Four of these clamp a heatsink to a processor socket, 120,000 a year in all. Heights count from the copper face on which the nut seats. An M4 x 0.7 stud comes up through a 4.6 mm hole, its tip 4.9 mm high, and pulls with 250 N once tightened. A T30 driver applies 0.68 to 1.36 N m from above. The nut lives in a 10.6 mm bore, under a retaining tab whose opening is 8.9 mm across and 7.0 mm up. It must be able to rise 5.6 mm when the stud first pushes it, and even then stay below the fin tops at 22.6 mm. Its thread must not shed metal onto the circuit board, and the copper may reach about 65 °C.

A plastic thread sheds no metal, and the load allows it: 250 N over 4.9 mm of M4 is about 4 MPa in shear. Glass-filled PPS, PPS-GF40, stays stiff at 65 °C. Strength at the full 1.36 N m needs a test.

The collar is 10 mm across, so it turns freely in the bore and catches 0.55 mm under the tab. It is 1.4 mm high, which leaves exactly 5.6 mm of rise. The 8.4 mm body passes the tab's opening.

At 16.5 mm tall, the nut brings its recess up toward the driver, yet reaches only 22.1 mm when raised. The T30 recess is 4.2 mm deep, with a flared lead-in and a shallow dish to guide the driver.

The nut is injection moulded with 0.5 degrees of draft through a diaphragm gate, which leaves no weld line. The gate is drilled out and the thread tapped, with a 4.7 mm countersunk mouth to find the stud.

The part in FreeCAD (millimetres):

```python
"""Nut."""

from math import atan2, cos, degrees, hypot, radians, sin

import FreeCAD as App
import Part
from FreeCAD import Vector

NUT_D, NUT_H, NUT_DRAFT, NUT_EDGE = 8.4, 16.5, 0.5, 0.3
COLLAR_D, COLLAR_H = 10, 1.4
THREAD_D = 4
THREAD_MOUTH = 4.7
STAR_A, STAR_B, STAR_TIP_R, STAR_TIP_ARC, STAR_DEPTH = 5.65, 4.1, 0.56, 76, 4.2  # ISO 10664 T30
STAR_LEAD, STAR_FLARE, DISH_D, DISH_DEPTH = 1.2, 1.2, 7, 0.5
THREAD_L = NUT_H - STAR_DEPTH


def polar(radius, angle, z=0):
    return Vector(radius * cos(radians(angle)), radius * sin(radians(angle)), z)


def star(z, size=1):
    """The six-lobe recess."""
    tip = polar(STAR_TIP_R, STAR_TIP_ARC)
    x, y = tip.x + STAR_A / 2 - STAR_TIP_R, tip.y
    flank = hypot(x, y) * size
    half = degrees(atan2(y, x))
    start = polar(flank, -half, z)
    lobes = []
    for angle in range(0, 360, 60):
        middle = polar(flank, angle + half, z)
        end = polar(flank, angle + 60 - half, z)
        lobes.append(Part.Arc(start, polar(size * STAR_A / 2, angle, z), middle).toShape())
        lobes.append(Part.Arc(middle, polar(size * STAR_B / 2, angle + 30, z), end).toShape())
        start = end
    return Part.Wire(lobes)


body_h = NUT_H - COLLAR_H
top_r = NUT_D / 2 - body_h * sin(radians(NUT_DRAFT)) / cos(radians(NUT_DRAFT))
body = Part.makeCone(NUT_D / 2, top_r, body_h, Vector(0, 0, COLLAR_H))
top_edges = [edge for edge in body.Edges if edge.BoundBox.ZMin > NUT_H - 0.01]
body = body.makeFillet(NUT_EDGE, top_edges)
nut = Part.makeCylinder(COLLAR_D / 2, COLLAR_H).fuse(body)

recess = Part.Face(star(THREAD_L)).extrude(Vector(0, 0, STAR_DEPTH))
nut = nut.cut(recess)

# lead-in for the driver
lead = Part.makeLoft([star(NUT_H - STAR_LEAD), star(NUT_H, STAR_FLARE)], True)
nut = nut.cut(lead)

dish = Part.makeCone(STAR_B / 2, DISH_D / 2, DISH_DEPTH, Vector(0, 0, NUT_H - DISH_DEPTH))
nut = nut.cut(dish)

nut = nut.cut(Part.makeCylinder(THREAD_D / 2, NUT_H))
nut = nut.cut(Part.makeCone(THREAD_MOUTH / 2, 0, THREAD_MOUTH / 2))

result = nut
Part.show(result)
```
